Two of these stand at the loading end of each crate feeding machine, 36 a year, as the rear corners of its welded frame. Measured up from the post's foot, a base rail meets the front face at 130 mm, cross tubes meet the inner face at 130, 300 and 864 mm, and a 60 mm square top rail forms a flush, closed corner with its axis at 1,000 mm. A 10 mm sole plate is welded under the foot and closes it, but for a 10 mm drain hole on the post's axis. A sheet cover hangs on the rear face by two M6 screws on the centre line, at 310 and 770 mm. Its threads are in the cover, so the screws and their 17 mm washers come from the machine's side, and the cover may sit 2 mm off. The post carries 2.1 kN downward and a 500 N push at the top, in damp air.

Bending governs. If the post had to stand alone, 500 N at 1,000 mm would give 500 N m at the foot. Square tube of 60 x 60 x 3 in S235 then sees about 40 MPa, and it matches the top rail's section.

The top is sawn at 45 degrees, so that post and rail close each other's ends and no open tube collects water.

The cover's screws have to bear inside the rear wall. Each position therefore has an 11 mm hole in that wall, which gives an M6 screw 2.5 mm of shift either way, and a 20 mm hole opposite, through which the 17 mm washer and the key pass. Both are drilled on one axis before welding.

The model, in build123d:

```python
"""Rear post, lying along X: its foot is at x = 0, and its rear face looks toward +Y."""

from build123d import *

LENGTH = 2100
HEIGHT = 1120
TUBE = 60
TUBE_WALL = 3
TUBE_CORNER = 4
TOP_Z = HEIGHT - TUBE / 2
SOLE_Z = 80
SOLE_T = 10
POST_Z = SOLE_Z + SOLE_T
WIDE_HOLE, WASHER_ACCESS = {6: 11, 8: 14}, 20  # under thick washers, they take up the welded frame's tolerance
COVER_SCREWS = (400, 860)
Y = Vector(0, 1, 0)
Z = Vector(0, 0, 1)
UP = (Align.CENTER, Align.CENTER, Align.MIN)


def box_section(w=TUBE, h=TUBE, wall=TUBE_WALL):
    """Hollow section EN 10219, across X."""
    with BuildSketch(Plane.YZ) as section:
        RectangleRounded(w, h, TUBE_CORNER)
        RectangleRounded(w - 2 * wall, h - 2 * wall, TUBE_CORNER - wall, mode=Mode.SUBTRACT)
    return section.sketch


def holes(d, points, way=Z, depth=None):
    """Holes at these points: through all, or so deep from the point along the way."""
    with Locations(*[Plane(Vector(*p), z_dir=way).location for p in points]):
        if depth:
            Cylinder(d / 2, depth, align=UP, mode=Mode.SUBTRACT)
        else:
            Cylinder(d / 2, 2 * LENGTH, mode=Mode.SUBTRACT)


def mitre(x, end):
    """Cuts a tube's end at 45 degrees through its axis at x, long side toward +Y."""
    split(bisect_by=Plane((x, 0, 0), z_dir=(end, -1, 0)), keep=Keep.BOTTOM)


with BuildPart() as post:
    extrude(box_section(), TOP_Z - POST_Z + TUBE)
    mitre(TOP_Z - POST_Z, 1)
    for d, way in ((WIDE_HOLE[6], Y), (WASHER_ACCESS, -Y)):  # the cover's screws bear inside the rear wall
        holes(d, [(z - POST_Z, 0, 0) for z in COVER_SCREWS], way, TUBE)

result = post.part
```
